This hub carries the torque from a gearmotor's shaft into the plastic rim of a mower's drive wheel. Datum: the shaft's shoulder, z outward, mm.

- Shaft: 12 in diameter up to the shoulder, then 10 with two flats 8.5 across up to z 17, then M8 thread to z 30.5.
- Rim: glass-filled polypropylene, moulded to suit the hub. Its boss, z 1.5 to 14.5, can take an outline up to 27 across. Its web, z 14.5 to 17.5, can have an opening up to 20. Contact pressure at most 15 MPa.
- A washer 24 × 8.4 and a lock nut, tightened to 8 Nm, hold the wheel and must stay tight.
- Torque 9 Nm at peak, both ways.
- Wet grass and fertiliser.
- 60,000 a year.

At 9 Nm the shaft's two flats, each 5.3 mm wide and 17 mm long, press with about 115 MPa at their edges. Only metal stands that, and the wet calls for stainless.

Outside, a hexagon 22 mm across flats spreads the same torque over six sides, 13 mm deep in the rim's boss: about 10 MPa, which the polypropylene can take.

A round sleeve of 17 mm passes through the web and stands 0.2 mm proud of it. The nut therefore clamps steel on steel, and creep in the plastic cannot loosen it. The washer only keeps the rim on. At 8 Nm the nut pulls about 5 kN, which puts 130 MPa on the 38 mm² of the shoulder.

Hexagon, sleeve and flatted bore are all straight along one axis. The hub can be pressed from powder in one stroke and sintered, without machining, and 60,000 a year pay for the die.

The model, in build123d:

```python
"""Wheel hub. The shaft's shoulder, the brief's datum, lies at z = 0.5 here."""

import math
from build123d import *

def polar(r, angle, centre=(0, 0)):
    return (centre[0] + r * math.cos(math.radians(angle)), centre[1] + r * math.sin(math.radians(angle)))


def oblong(w, h, at=(0, 0)):
    return [(at[0] + i * w / 2, at[1] + j * h / 2) for i, j in ((1, -1), (1, 1), (-1, 1), (-1, -1))]


WALL = 3.0
DRAFT = 1.5
PIN_DRAFT = 0.6
WEB = 15
HUB_AF = 22
SLEEVE = 15
SHAFT_END = 10
SHAFT_AF = 8.5
RIM_PLAY = 0.2
HUB_TOP = WEB + WALL + RIM_PLAY  # the nut clamps washer, hub and shaft, steel on steel


def grown(points, by):
    """A polygon with each side moved out."""
    p = [Vector(*q[:2]) for q in points]
    way = math.copysign(1, sum(a.cross(b).Z for a, b in zip(p, p[1:] + p[:1])))
    out = [(b - a).normalized().cross(Vector(0, 0, way)) for a, b in zip(p, p[1:] + p[:1])]
    return [tuple(q + (m + n) * (by / (1 + m.dot(n))))[:2] for q, m, n in zip(p, out[-1:] + out, out)]


def ring(points, z, r=0.0, grow=0.0):
    """A polygon at height z with corners of radius r, moved out by grow."""
    p = [Vector(*q, z) for q in grown(points, grow)]
    if not r:
        return Wire.make_polygon(p)
    way, arcs = sum(a.cross(b).Z for a, b in zip(p, p[1:] + p[:1])), []
    for a, b, c in zip(p[-1:] + p, p, p[1:] + p[:1]):
        u, v = (a - b).normalized(), (c - b).normalized()
        radius, half = max(r + math.copysign(1, way * v.cross(u).Z) * grow, 0.3), math.radians(u.get_angle(v)) / 2
        arcs.append((b + u * (radius / math.tan(half)), b + (u + v).normalized() * (radius / math.sin(half) - radius), b + v * (radius / math.tan(half))))
    return Wire([e for arc, after in zip(arcs, arcs[1:] + arcs[:1]) for e in (Edge.make_three_point_arc(*arc), Edge.make_line(arc[2], after[0]))])


def drafted(points, z0, z1, r=0.0, grow=0.0, draft=DRAFT):
    """A prism that has this outline at z0 and narrows toward z1."""
    if not draft:
        return Solid.extrude(Face(ring(points, z0, r, grow)), (0, 0, z1 - z0))
    return Solid.make_loft([ring(points, z0, r, grow), ring(points, z1, r, grow - abs(z1 - z0) * math.tan(math.radians(draft)))], ruled=True)


def cone(at, z0, z1, d, draft=PIN_DRAFT):
    """A core pin of diameter d at z0, which narrows toward z1."""
    plane, high = Plane((*at[:2], z0), x_dir=(1, 0, 0), z_dir=(0, 0, z1 - z0)), abs(z1 - z0)
    return Solid.make_cone(d / 2, d / 2 - high * math.tan(math.radians(draft)), high, plane) if draft else Solid.make_cylinder(d / 2, high, plane)


def bore(at, z0, z1, d):
    return cone(at, z0, z1, d, 0)


def flats(z0, z1, d, af, draft=0.0):
    """A round with two flats."""
    return cone((0, 0), z0, z1, d, draft) & drafted(oblong(af, 2 * d), z0, z1, draft=draft)


def hexagon(af):
    return [polar(af / math.sqrt(3), 60 * k) for k in range(6)]


with BuildPart() as hub:
    add(drafted(hexagon(HUB_AF), 0.5, WEB, 1, draft=0))
    add(bore((0, 0), WEB, HUB_TOP, SLEEVE + 2))
    add(flats(0, HUB_TOP, SHAFT_END + 0.1, SHAFT_AF + 0.1), mode=Mode.SUBTRACT)

result = hub.part
```
